Ten tall capacitors are soldered to a board at one end only. Their free ends need steadying, and cables up to 8.3 mm thick must be tied down in front of them.

Datum: the middle of the group, in the plane of the lower posts' ends. Capacitors are 35 mm wide and 40 high, at x = 0, ±44 and ±88, y = ±21. Their tops lie 2 mm behind the plane and may stray 1.1 mm sideways. A 3 mm foam pad goes over each upright pair.

M4 posts stand at x = 0 and ±125: the lower row at y = -52, the upper at y = 61 with its ends 2 mm further back. Leads 5.5 mm thick pass between the capacitors, centred 17 mm behind the plane.

Each capacitor weighs 130 g; allow for a 3 g jolt. Terminals at 1,100 V are nearby, and the capacitors need air. 40,000 a year.

Ten capacitors at 3 g push with only 38 N, so the part can be thin. What matters is that it doesn't strain the solder joints. Each pair gets one loose cup, 38 × 85 mm inside, with 1.5 mm of play all round against the 1.1 mm of stray. The foam pad, squeezed from 3 to 2 mm, does the holding.

The cups are 12 mm deep. They overlap the capacitors by 10 mm and stay clear of the leads behind. Flared mouths help them over five pairs at once.

Glass-filled, flame-retardant PBT suits live parts close by. The plate is 2.5 mm thick, and its upper feet stand 2 mm back to meet their posts. Ten vents of 22 mm let air past the capacitors' tops. A bar crosses each vent on the front as an anchor for a cable tie. The mould's pins reach through the vents to form the bars' undersides, so the tool needs no slides.

The model, in CadQuery:

```python
"""Capacitor cradle. Steadies the free ends of ten link capacitors, two to a loose cup with a foam pad, and carries the signal cables on its tie bridges; z = 0 is its rear face."""

import cadquery as cq


def grid(columns, rows):
    return [(a, b) for b in rows for a in columns]


def both(*values):
    """Each value on both sides of zero."""
    return sorted({side * v for v in values for side in (-1, 1)})


def row(count, pitch, middle=0):
    return [middle + (k - (count - 1) / 2) * pitch for k in range(count)]


CLEAR = {3: 3.4, 4: 4.5, 5: 5.5, 6: 6.6, 8: 9}
STANDOFF_L = 14
SPACER_L = 55
SHORT_SPACER_L = 25
LONG_SPACER_L = 80
MOULD_DRAFT = 1
CAST_R = 0.8
RIB_R = 1.5
BACK_Y = 180
BACK_T = 3
DECK_Y = BACK_Y - BACK_T
STAGE_X = -90
HALF_PITCH = 280
HALF_XS = row(2, HALF_PITCH, STAGE_X)
BOARD_T = 2
POWER_Y = DECK_Y - STANDOFF_L  # rear face of the power boards
UPPER_Y = POWER_Y - BOARD_T - SPACER_L
POST_COLUMNS = both(0, 125)
INVERTER_AT = (STAGE_X, 328)
INVERTER_TOP_ROW = 442
INPUT_AT = grid(HALF_XS, [272])
INPUT_HOLES = grid(POST_COLUMNS, [-70, 57])
LINK_CAP = (40, 35, 80)
LINK_ROW = 53
LINK_BANK = grid(row(5, 44), both(21))
CRADLE, CRADLE_T, CRADLE_EAR, CRADLE_CUP, CRADLE_VENT = (2 * POST_COLUMNS[-1], 92), 2.5, 14, (1.6, 12), 22
CRADLE_PLAY = 1.5
LINK_Z, CRADLE_Y = INVERTER_AT[1] + LINK_ROW, UPPER_Y - BOARD_T - SHORT_SPACER_L
CRADLE_SEAT = CRADLE_Y - POWER_Y + BOARD_T + LONG_SPACER_L  # its upper ears reach back to the long spacers
CRADLE_ROWS = (INPUT_AT[0][1] + INPUT_HOLES[-1][1], INVERTER_TOP_ROW)
CRADLE_CUPS = [(x, 0) for x, y in LINK_BANK if y > 0]
CRADLE_BRIDGE = (30, 6, 2.2)  # a bar over each vent, for a cable tie


def oblong(width, height, radius):
    return cq.Sketch().rect(width, height).vertices().fillet(radius)


def grown(size, by):
    """A rounded rectangle's width, height and radius, offset all round."""
    return size[0] + 2 * by, size[1] + 2 * by, size[2] + by


def level(z, points):
    """Points on a workplane at height z."""
    return cq.Workplane("XY", origin=(0, 0, z)).pushPoints(points)


(wall, depth), cups = CRADLE_CUP, CRADLE_CUPS
cup = grown((LINK_CAP[1], LINK_CAP[0] + 2 * LINK_BANK[-1][1], 1.5), CRADLE_PLAY)
low, high = (z - LINK_Z for z in CRADLE_ROWS)
middle = (low + high) / 2

plate = (
    cq.Workplane("XY")
    .rect(*CRADLE)
    .extrude(CRADLE_T)
    .union(
        level(0, grid(POST_COLUMNS, [middle]))
        .slot2D(high - low + CRADLE_EAR, CRADLE_EAR, 90)
        .extrude(CRADLE_T)
    )
    .edges("|Z")
    .filter(lambda edge: abs(abs(edge.Center().y) - CRADLE[1] / 2) < 0.01)
    .fillet(4)
)

part = (
    cq.Workplane("XY")
    .add(plate.faces("<Z").wires())
    .toPending()
    .extrude(CRADLE_T, taper=MOULD_DRAFT)
    .union(level(0, cups).placeSketch(oblong(*grown(cup, wall))).extrude(-depth, taper=MOULD_DRAFT))
    .cut(level(-depth, cups).placeSketch(oblong(*cup)).extrude(depth, taper=MOULD_DRAFT))
    .cut(level(-depth, cups).placeSketch(oblong(*grown(cup, 0.6))).extrude(2.5, taper=20))  # lead-ins
    .union(
        level(0, grid(POST_COLUMNS[::2], [middle]))
        .slot2D(high - low - CRADLE_EAR - 4, wall, 90)
        .extrude(-7, taper=MOULD_DRAFT)
    )
)

# Rounds the inside corners where the cups and ribs stand on the rear face, and the cup floors.
floors = part.faces("|Z").filter(lambda face: abs(face.Center().z) < 0.01).vals()
rims = [
    edge
    for floor in floors
    for wire in (floor.innerWires() or [floor.outerWire()])
    for edge in wire.Edges()
]
part = part.newObject(rims).fillet(CAST_R)

ears = grid(POST_COLUMNS, [high])
part = (
    part.union(level(0, ears).circle((CRADLE_EAR - 1) / 2).extrude(CRADLE_SEAT, taper=MOULD_DRAFT))
    .cut(level(CRADLE_T, ears).circle(9 / 2).extrude(CRADLE_SEAT, taper=MOULD_DRAFT))
    .cut(level(0, LINK_BANK).circle(CRADLE_VENT / 2).extrude(CRADLE_T, taper=MOULD_DRAFT))
    .union(
        level(CRADLE_T, LINK_BANK)
        .placeSketch(oblong(*CRADLE_BRIDGE[:2], RIB_R))
        .extrude(CRADLE_BRIDGE[2], taper=MOULD_DRAFT)
    )
    .cut(
        level(CRADLE_SEAT, grid(POST_COLUMNS, [low, high]))
        .circle(CLEAR[4] / 2)
        .extrude(CRADLE_T - CRADLE_SEAT)
    )
)

result = part
```
